Each end of a drone's camera fork needs a lid over its leads and fastenings; one design should fit both ends, so 40,000 a year. The datum is the fork's flat outer face, at the pitch axis. That face is a round eye of 7 mm radius, which continues as a slightly narrower arm toward the fork's bar. Screw heads 2.8 mm across and 0.5 mm high sit up to 3.75 mm from the axis, and at one end there is a flange 6.5 mm across and 0.3 mm high. Leads up to 1 mm thick arrive along the arm from the bar and turn into the fork near the axis. Away from the bar, ribs of a transport cover leave a room of 7.3 mm radius and 2.8 mm height. The lid carries only the touch of those ribs.

The lid is a shallow moulded cap in PC-ABS, symmetrical about the arm's centreline so that one mould serves both ends.

Its outline follows the 7 mm eye and then squares off toward the bar, reaching 8 mm from the axis, to cover the leads where they arrive. At 2.5 mm high it leaves 0.3 mm to the transport cover's ribs. Under a 1 mm roof that gives 1.5 mm inside, enough for the screw heads and for a 1 mm lead.

A notch 3 mm wide in the wall on the bar's side lets the leads in without pinching them. The rest of the 1 mm wall stands on the fork's face and is stuck to it, since there is no room for screws.

The outer edge is bevelled by 0.5 mm. The inside has 2° of draft, and the mould parts at the rim.

CAD program (build123d, mm):

```python
"""Pitch cover."""

import math
from functools import cache
from build123d import *

YOKE_R = 7
COVER_H, COVER_WALL = 2.5, 1


def tan(degrees):
    return math.tan(math.radians(degrees))


def outline(points, inset=0.0):
    """A polygon through (x, y) or (x, y, corner radius), its sides moved in by inset."""
    at = [Vector(p[0], p[1]) for p in points]
    hand = math.copysign(1, sum(a.cross(b).Z for a, b in zip(at, at[1:] + at[:1])))
    corners = []
    for k, p in enumerate(at):
        u, v = (p - at[k - 1]).normalized(), (at[(k + 1) % len(at)] - p).normalized()
        nu, nv = Vector(-u.Y, u.X) * hand, Vector(-v.Y, v.X) * hand
        mitre, convex = (nu + nv) / (1 + nu.dot(nv)), math.copysign(1, u.cross(v).Z * hand)
        p = p + mitre * inset
        if len(points[k]) < 3 or not points[k][2]:
            corners.append([p])
            continue
        r = max(points[k][2] - convex * inset, 0.1) * convex
        centre = p + mitre * r
        corners.append([centre - nu * r, centre - mitre.normalized() * r, centre - nv * r])
    return joined(corners)


def belt(circles, inset=0.0):
    """The outline that runs anticlockwise round circles (x, y, radius); a negative radius is a hollow."""
    wheels = [(Vector(x, y), r - inset) for x, y, r in circles]
    outs = [math.atan2((b - a).Y, (b - a).X) - math.acos((r - s) / (b - a).length) for (a, r), (b, s) in zip(wheels, wheels[1:] + wheels[:1])]
    corners = []
    for k, (centre, r) in enumerate(wheels):
        turn = (outs[k] - outs[k - 1]) % math.tau if r > 0 else -((outs[k - 1] - outs[k]) % math.tau)
        corners.append([centre + Vector(math.cos(a := outs[k - 1] + turn * t), math.sin(a)) * r for t in (0, 0.5, 1)])
    return joined(corners)


def joined(corners):
    """The wire through corners: each a point, or the three points of an arc."""
    edges = []
    for a, b in zip(corners, corners[1:] + corners[:1]):
        if len(a) == 3:
            edges.append(Edge.make_three_point_arc(*a))
        if (a[-1] - b[0]).length > 1e-6:
            edges.append(Edge.make_line(a[-1], b[0]))
    return Wire(edges)


def stack(plan, levels, at=Plane.XY, draw=outline):
    """A ruled solid through a plan at (height, inset) levels."""
    return Solid.make_loft([draw(plan, inset).moved(at.location * Location((0, 0, z))) for z, inset in levels], ruled=True)


def prism(plan, z0, z1, draft=0.0, inset=0.0, at=Plane.XY, draw=outline):
    """A plan drawn from z0 to z1, narrowing that way by its draft."""
    if draft:
        return stack(plan, [(z0, inset), (z1, inset + abs(z1 - z0) * tan(draft))], at, draw)
    return Solid.extrude(Face(draw(plan, inset).moved(at.location * Location((0, 0, z0)))), at.z_dir * (z1 - z0))


def box(x0, x1, y0, y1, r=0.0):
    return [(x0, y0, r), (x1, y0, r), (x1, y1, r), (x0, y1, r)]


PITCH_COVER_PLAN = [(0, 0, YOKE_R), (5.4, -2.7, 2.6), (5.4, 2.7, 2.6)]


@cache
def make_pitch_cover():
    """It lies on the yoke's outer face; x runs toward the yoke's bar."""
    plan = PITCH_COVER_PLAN
    with BuildPart() as cover:
        add(stack(plan, [(0, 0), (COVER_H - 0.5, 0.05), (COVER_H, 0.55)], draw=belt))
        add([prism(plan, 0, COVER_H - COVER_WALL, 2, COVER_WALL, draw=belt), prism(box(5, 9, -1.5, 1.5), 0, COVER_H - COVER_WALL, 2)], mode=Mode.SUBTRACT)
    return cover.part


result = make_pitch_cover()
```
